The chassis of a small indoor robot has two level plates, a 4 mm steel one with its top face at z = 0 and a 5 mm aluminium one with its underside at z = 120, and four pillars tie them together; each plate has a 6.6 mm hole on the pillar's axis. If the robot tips, it lands on a skid 22 mm from that axis and can send 1 kN up through one pillar, while in normal use the lower plate only hangs from it. Two of the pillars stand 124 mm apart between axes and a battery 100 mm wide must pass between them; 120 pillars are needed a year.

The pillar is a spacer that works in both directions, so a plain round bar with a thread in each end does the job. I take 16 mm aluminium 6061-T6. Two of these leave 108 mm between them, enough for the battery, and 5 mm of wall stays around an M6 thread.

At the threaded section the area is 173 mm², so 1 kN gives about 6 MPa. If the skid's 22 mm offset bent the pillar alone, 22,000 N mm on 394 mm³ would add 56 MPa, still well below yield. Strength isn't the limit; the size comes from the thread and from a broad seat on the plates.

The ends are faced to 120 mm on the lathe, because four equal lengths keep the plates parallel. Each end is tapped M6, 14 mm deep. An M6 x 16 screw then has 12 mm of thread below and 11 mm above without bottoming. A 0.5 mm chamfer removes the burr, so that the faces sit flat.

The part in CadQuery (millimetres):

```python
"""Lower pillar."""

import cadquery as cq

LEAD_IN = 0.5
FLOOR_Z = 30
INNER_UNDER = 150
PILLAR_D, PILLAR_THREAD = 16, 14

d = PILLAR_D
length = INNER_UNDER - FLOOR_Z

result = (
    cq.Workplane("XY")
    .circle(d / 2)
    .extrude(length)
    .edges("%CIRCLE")
    .chamfer(LEAD_IN)
    .faces("<Z")
    .workplane()
    .hole(6, PILLAR_THREAD)
    .faces(">Z")
    .workplane()
    .hole(6, PILLAR_THREAD)
)
```
